- It shuts the motor drive's bay in a pump body: live parts at about 300 V DC and fast switching that must not radiate.
- All sizes from the pump's upright axis and the floor.
- The body is Ø292. The recess for the cover is 195 mm wide, from 39 to 196 mm high, with R14 corners; the cover's seat lies 103 mm from the axis, on a soft gasket.
- Four M5 threads: 87.5 mm to each side, at 57 and 178 mm high.
- Opening behind: 160 mm wide, 47 to 192 mm high. Wire loops reach 136 mm from the axis in the middle, and 132 mm at 48 mm to one side.
- Nothing may stand more than 5 mm out of the body's outline, screw heads included.
- Drips and cleaning cloths; opened only by service staff, with a key.
- 500 a year.

An earthed metal shell keeps hands out and screens the switching, and the four bare screws earth it to the body. The gasket leaves a narrow slot between them, so the screening is to be tested. I continue the body's outline: outside radius 146 mm, wall 4 mm. That leaves 6 mm over the wire loops in the middle and about 1.5 mm at the side.

The shape is a shallow curved tray, which sand casting in A356 makes without an expensive die at this volume. It is blasted; only the seat is faced and the screw holes cut.

The rim is 193 × 155 mm with R13 corners, 1 mm clear of the recess all round. It gives the gasket a closed land. The lower edge is bevelled at 45°.

Near the sides the curve falls away, so the M5 heads sit in Ø11 bores whose floor is 107 mm from the axis. Their tops then stay below the surface, and 4 mm of metal is clamped under them.

CAD program (CadQuery, mm):

```python
"""Drive cover."""

import math
import cadquery as cq

Z_COLLAR = 196
BODY_R = 146
SEAT_U = 103
RECESS_HALF, RECESS_Z, RECESS_R = 97.5, 39, 14
BAY_HALF = 80
BAY_Z = 47
PAD_STOCK = 2
CAST_FILLET = 3
CORE_DRAFT = 1.5
COVER_GAP, COVER_WALL, COVER_EDGE, COVER_DRAFT = 1, 4, 2.5, 1
COVER_SCREWS = [(t, z) for t in (-87.5, 87.5) for z in (57, 178)]
COVER_HEAD_U, COVER_HEAD_D = 107, 11
SHELL_BEVEL = (112, 45)  # under a cover: u at its foot, and its slope
CONSOLE_U = 213
METRIC = {3: (0.5, 3.4, 5.5, 2.5, 6.5), 4: (0.7, 4.5, 7, 3, 8), 5: (0.8, 5.5, 8.5, 4, 9), 6: (1, 6.6, 10, 5, 11), 8: (1.25, 9, 13, 6, 15)}


def facing(u, z=0):
    """The plane that looks outward there, with y up."""
    return cq.Workplane("YZ", origin=(u, 0, z))


def half_round(radius):
    """The outward half of a standing cylinder."""
    return (
        cq.Workplane("XY")
        .moveTo(0, -radius)
        .threePointArc((radius, 0), (0, radius))
        .close()
        .extrude(Z_COLLAR)
    )


def under_bevel(inset=0):
    """All that lies below the slope under a cover."""
    foot, slope = SHELL_BEVEL
    rise = math.tan(math.radians(slope))
    z = RECESS_Z + inset / math.cos(math.radians(slope))
    low, high = z - foot * rise, z + (CONSOLE_U - foot) * rise
    return (
        cq.Workplane("XZ")
        .polyline([(0, low), (CONSOLE_U, low), (CONSOLE_U, high)])
        .close()
        .extrude(BODY_R + 5, both=True)
    )


def cover_blank():
    """The outside of a cover, drafted along x."""
    edge = RECESS_HALF - COVER_GAP
    bottom, top = RECESS_Z + COVER_GAP, Z_COLLAR - COVER_GAP
    outline = cq.Sketch().rect(2 * edge, top - bottom).vertices().fillet(RECESS_R - COVER_GAP)
    rim = (
        facing(SEAT_U, (bottom + top) / 2)
        .placeSketch(outline)
        .extrude(CONSOLE_U + 15 - SEAT_U, taper=COVER_DRAFT)
    )
    return (
        half_round(BODY_R)
        .intersect(rim)
        .faces(">X")
        .edges()
        .fillet(COVER_EDGE)
        .cut(under_bevel())
    )


def cover_room():
    """The hollow behind a cover, as its sand stands in the mould."""
    back = SEAT_U - PAD_STOCK
    top = Z_COLLAR - COVER_GAP - COVER_WALL
    mouth = (
        facing(back, (BAY_Z + top) / 2)
        .rect(2 * BAY_HALF, top - BAY_Z)
        .extrude(CONSOLE_U - back, taper=CORE_DRAFT)
    )
    return (
        half_round(BODY_R - COVER_WALL)
        .cut(under_bevel(COVER_WALL))
        .intersect(mouth)
        .edges()
        .filter(lambda e: e.Center().x > back + 0.1)
        .fillet(CAST_FILLET)
    )


# The seat takes four sunk screws.
screws = facing(SEAT_U).pushPoints(COVER_SCREWS).circle(METRIC[5][1] / 2).extrude(COVER_HEAD_U - SEAT_U)
heads = facing(COVER_HEAD_U).pushPoints(COVER_SCREWS).circle(COVER_HEAD_D / 2).extrude(CONSOLE_U)

result = cover_blank().cut(cover_room()).cut(screws).cut(heads)
```
